Design the piece that an undriven pool-robot wheel turns on and that keeps the wheel from coming off.

Distances run outward from the inner end of the wheel's hub.
- Tray: a polycarbonate stub, 12 mm across and barely tapered, from 0 to 10 mm, with a pilot for a 4.2 mm screw (head 8 mm across, 3.5 mm high). The stub runs on inward of 0; round it, with free room between, stands a collar 19.8 mm across inside and 23.2 mm outside. It ends at -0.4 mm and stops the wheel inward.
- Wheel: polypropylene, bore 17.3 mm at its outer end and slightly wider inward. At 16.5 mm the bore opens into a recess 30 mm across; the wheel's face is at 20 mm.
- A cap hides the screw: lid 17 mm across and 1.5 mm thick, plug 12.6 mm across and 2.4 mm long, with a bead 0.3 mm proud. It must snap in and stay.

The wheel makes about 31 rpm under water for two hours a day, in fine sand, ungreased. On land it carries 40 N. Annual need 60,000.

Running the wheel straight on the stub would rub polypropylene on polycarbonate, and wear would cost a whole tray. A replaceable acetal sleeve takes the rubbing instead, and it runs well in water without grease.

It is 17 mm across at the outer end, so the wheel has 0.3 mm of play for sand to wash through. Between the chamfers of its bore the wheel bears on 15.7 mm of length, where 40 N presses with only 0.15 MPa.

A web at 10 mm seats on the stub's end, and the screw clamps it there, so the sleeve stands still and the wheel's freedom doesn't depend on tightening. The head, 29 mm across, begins at 16.8 mm. That leaves the wheel 0.3 mm under it, and the head ends just inside the wheel's face.

The hollow head takes the screw and the cap. Three lugs catch the cap's bead; three short ones give more easily than a full ring. Windows under them let blades in the mould form their undersides. The mould parts under the head, which keeps a seam off the running face.

The model, in FreeCAD:

```python
"""Wheel pin. The sleeve that the wheel turns on, with the head that keeps it."""

import FreeCAD as App
import Part
from FreeCAD import Vector
from math import radians, tan

RIB_DRAFT = tan(radians(0.6))
CLEAR = {2.2: 2.5, 2.9: 3.2, 3.5: 3.9, 4: 4.5, 4.2: 4.6}  # clearance holes, by screw diameter
WHEEL_W = 20
DISC_T = 3.2
HUB_CAP_R, WHEEL_PIN_D, STUB_D, STUB_END = 15, 17, 12, 10
HUB_PLUG_D, HUB_LID_R, HUB_LID_T, HUB_BEAD, HUB_LUGS = 12.6, 8.5, 1.3, 0.31, 3


def oblong(x0, x1, y0, y1, z, grow=0):
    """A rectangular wire at height z, offset outward by grow."""
    x0, x1, y0, y1 = x0 - grow, x1 + grow, y0 - grow, y1 + grow
    corners = [(x0, y0), (x1, y0), (x1, y1), (x0, y1), (x0, y0)]
    return Part.makePolygon([Vector(x, y, z) for x, y in corners])


def turn(profile):
    """Revolves a profile of (r, z) corners about Z."""
    points = [Vector(x, 0, z) for x, z in profile + profile[:1]]
    return Part.Face(Part.makePolygon(points)).revolve(Vector(0, 0, 0), Vector(0, 0, 1), 360)


def polar(shape):
    """Copies of a shape, one for each lug."""
    return [shape.rotated(Vector(0, 0, 0), Vector(0, 0, 1), k * 360 / HUB_LUGS) for k in range(HUB_LUGS)]


WHEEL_BACK = WHEEL_W - DISC_T


def hub_windows():
    """Through these the mould forms the lugs that hold the hub cap."""
    mouth, under = HUB_PLUG_D / 2, WHEEL_W - 0.2 - HUB_LID_T - 0.9
    sides = (mouth - 1.1, mouth + HUB_BEAD + 0.2, -1.8, 1.8)
    window = Part.makeLoft([oblong(*sides, -0.2, RIB_DRAFT * (under + 0.2)), oblong(*sides, under)], True, True)
    return polar(window)


r, inner, head, top = WHEEL_PIN_D / 2, STUB_D / 2 + 0.05, WHEEL_BACK, WHEEL_W - 0.2
mouth, seat, bay = HUB_PLUG_D / 2, top - HUB_LID_T, HUB_PLUG_D / 2 + HUB_BEAD + 0.1

# the half turn keeps the seam of the ring away from the lug
ring = turn([(bay + 0.5, seat), (mouth + 0.3, seat), (mouth, seat - 0.3), (mouth, seat - 0.9), (bay + 0.5, seat - 0.9)])
ring = ring.rotated(Vector(0, 0, 0), Vector(0, 0, 1), 180)
lug = ring.common(Part.makeBox(r, 3.4, 1, Vector(0, -1.7, seat - 1)))

sleeve = turn([(inner + 0.3, -0.2), (r - 0.55, -0.2), (r - 0.15, 0.3), (r, head), (HUB_CAP_R - 0.5, head), (HUB_CAP_R - 0.55, top), (HUB_LID_R + 0.7, top), (HUB_LID_R + 0.5, seat),
               (bay + 0.05, seat), (bay - 0.05, STUB_END + 2.5), (CLEAR[4.2] / 2, STUB_END + 2.5), (CLEAR[4.2] / 2, STUB_END), (inner - 0.1, STUB_END), (inner, 0.2)])
rim = [e for e in sleeve.Edges if isinstance(e.Curve, Part.Circle) and abs(e.Curve.Radius - (HUB_CAP_R - 0.55)) < 1e-4]
sleeve = sleeve.makeFillet(0.8, rim)
sleeve = sleeve.fuse(polar(lug)).removeSplitter()
sleeve = sleeve.cut(hub_windows()).removeSplitter()

result = sleeve
Part.show(result)
```
